A palletizing robot tilts its forearm through this rod, which joins a pin on a crank to one on the forearm's tail, 1580 mm apart and parallel. Each pin is 80 mm thick and carries two tapered roller bearings, 80 x 125 x 29, whose cones stand 14 mm apart, with a lip seal 100 x 125 x 12 outside each; the forks around them are 110 wide inside. The rod swings to 66 degrees either side of square to the crank. The crank's neck lies in the rod's plane: along the line from pin to shoulder it rises from that line at 103 mm from the pin to about 100 mm above it at 235, and the upper end has no less room. It pulls or pushes up to 165 kN, outdoors-grade dust and splash included, and 30 are needed a year.

At full swing the rod lies only 24 degrees off the crank's neck. A straight rod would run into it, so the shank bows away: its inner edge stands 57 mm outside the line through the pins.

The bow costs bending. The shank is 124 wide and 98 thick, with a channel 44 wide that leaves two flanges and a floor. At its weakest, where a shallow scallop crosses it, 8700 mm² stand about 121 off the pins' line. The stress is 165 kN / 8700 + 165 kN × 121 × 64 / 13.7·10⁶ = 112 MPa, and because the scallop lies to one side, its edge bears about 5 more. Ductile iron as cast bears 120; peaks at the blends are still to be tested. No neighbour needs the scallop; a pattern without it would bring the stress down to about 105.

Sand casting gives bow, channel and eyes in one piece, parted near the channel's floor. The eyes are 178 across and 100 wide, which leaves 5 mm to each fork. Each has two cup seats, 43 deep, on a common shoulder, and a grease hole. Blends of 100 mm radius lead the shank into them.

CAD program (CadQuery, mm):

```python
"""Drive rod. The crank's pin lies on the y axis and the forearm's 1580 above it; the shoulder is toward +x, and the eyes' middle is at y = -190."""

import math
import cadquery as cq


class Eye(tuple):
    """A circle (u, v, radius) that an outline runs round."""


DRAFT = math.tan(math.radians(1.5))
LEAD = 1  # lead-in chamfers
P7 = 0.05
NIPPLE_THREAD = (6, 1)
ARM = 1580
ROD_EYE = (-240, -140)

# ISO 355 tapered roller bearing, its abutment and the lip seal that closes its bore
BEARING_OUTSIDE, BEARING_WIDTH = 125, 29
BEARING_SHOULDER = 114
SEAL = 12


def contour(points, level, inset=0):
    """A closed outline at y = level, of straights and arcs through rounded corners (x, z, radius) and Eyes, counter-clockwise in x and z."""
    headings = []
    for a, b in zip(points, [*points[1:], points[0]]):
        du, dv = b[0] - a[0], b[1] - a[1]
        step = (a[2] if isinstance(a, Eye) else 0) - (b[2] if isinstance(b, Eye) else 0)
        headings.append(math.atan2(dv, du) + math.asin(step / math.hypot(du, dv)))
    arcs = []
    for point, come, go in zip(points, [headings[-1], *headings], headings):
        u, v, r = point
        turn = math.remainder(go - come, math.tau)
        if isinstance(point, Eye):
            turn %= math.tau
        else:
            r = math.copysign(r, turn)
            back = r * math.tan(turn / 2)
            u -= back * math.cos(come) + r * math.sin(come)
            v -= back * math.sin(come) - r * math.cos(come)
        angles = [come + turn * part for part in (0, 0.5, 1)]
        arcs.append([cq.Vector(u + (r - inset) * math.sin(a), level, v - (r - inset) * math.cos(a)) for a in angles])
    edges = []
    for arc, following in zip(arcs, [*arcs[1:], arcs[0]]):
        edges.append(cq.Edge.makeThreePointArc(*arc))
        edges.append(cq.Edge.makeLine(arc[2], following[0]))
    return cq.Wire.assembleEdges(edges)


def slab(points, levels, parting):
    """An outline carried along y through the levels, drafted from the parting."""
    sections = [contour(points, level, abs(level - parting) * DRAFT) for level in levels]
    return cq.Workplane(obj=cq.Solid.makeLoft(sections, True))


def boss(x, z, d, levels, parting):
    """A round boss along y through the levels, drafted from the parting."""
    side = [(d / 2 - abs(level - parting) * DRAFT, level) for level in levels]
    return (
        cq.Workplane("XY")
        .polyline([(0, levels[0]), *side, (0, levels[-1])])
        .close()
        .revolve(360, (0, 0, 0), (0, 1, 0))
        .translate((x, 0, z))
    )


ROD_PARTING = ROD_EYE[0] + 36
DRIVE_BOSS = 178
DRIVE_BLEND, DRIVE_FACE = 100, 164  # inside the forks the shank blends into its eyes, whose faces stand proud
DRIVE_OUTLINE = [
    Eye((0, 0, DRIVE_BOSS / 2)),
    (35, 88, DRIVE_BLEND),
    (-57, 328, 150),
    (-57, ARM - 328, 150),
    (35, ARM - 88, DRIVE_BLEND),
    Eye((0, ARM, DRIVE_BOSS / 2)),
    (-84, ARM - 43, DRIVE_BLEND),
    (-181, ARM - 305, 200),
    (-181, 305, 200),
    (-84, 43, DRIVE_BLEND),
]
POCKET_OUTLINE = [
    Eye((-46, 125, 22)),
    (-97, 321, 190),
    (-97, ARM - 321, 190),
    Eye((-46, ARM - 125, 22)),
    (-141, ARM - 312, 170),
    (-141, 312, 170),
]

rod = (
    slab(DRIVE_OUTLINE, (ROD_EYE[0] + 1, ROD_PARTING, ROD_EYE[1] - 1), ROD_PARTING)
    .faces("<Y or >Y")
    .edges()
    .fillet(5)
)

# shallow scallop in the near face; no neighbour needs it
rod = rod.cut(boss(198, 810, 642, (ROD_EYE[0], ROD_EYE[0] + 12), ROD_EYE[0]))

pocket = slab(POCKET_OUTLINE, (ROD_PARTING + 1, ROD_EYE[1]), ROD_EYE[1]).faces("<Y").edges().fillet(6)
rod = rod.cut(pocket)

eye = (
    boss(0, 0, DRIVE_FACE, (ROD_EYE[0], ROD_PARTING, ROD_EYE[1]), ROD_PARTING)
    .faces("<Y or >Y")
    .edges()
    .fillet(3)
)
for z in (0, ARM):
    rod = rod.union(eye.translate((0, 0, z)))

# Both cup seats of an eye, back to back on a shoulder, whose bore centres the cones' spacer
near, far = ROD_EYE
seat = (BEARING_OUTSIDE - P7) / 2
depth = SEAL + 2 + BEARING_WIDTH
bore = (
    cq.Workplane("XY")
    .polyline([
        (0, near),
        (seat + LEAD, near),
        (seat, near + LEAD),
        (seat, near + depth),
        (BEARING_SHOULDER / 2, near + depth),
        (BEARING_SHOULDER / 2, far - depth),
        (seat, far - depth),
        (seat, far - LEAD),
        (seat + LEAD, far),
        (0, far),
    ])
    .close()
    .revolve(360, (0, 0, 0), (0, 1, 0))
)
for z in (0, ARM):
    rod = rod.cut(bore.translate((0, 0, z)))

# A nipple's thread in the rim of each eye, and its passage to the bore
thread, pitch = NIPPLE_THREAD
passage = (DRIVE_BOSS - BEARING_SHOULDER) / 2 + 1
for z, way in ((-DRIVE_BOSS / 2, -1), (ARM + DRIVE_BOSS / 2, 1)):
    rim = cq.Plane(origin=(0, sum(ROD_EYE) / 2, z), xDir=(1, 0, 0), normal=(0, 0, way))
    rod = rod.copyWorkplane(cq.Workplane(rim)).cboreHole(thread - pitch, thread, 8, passage)

result = rod
```
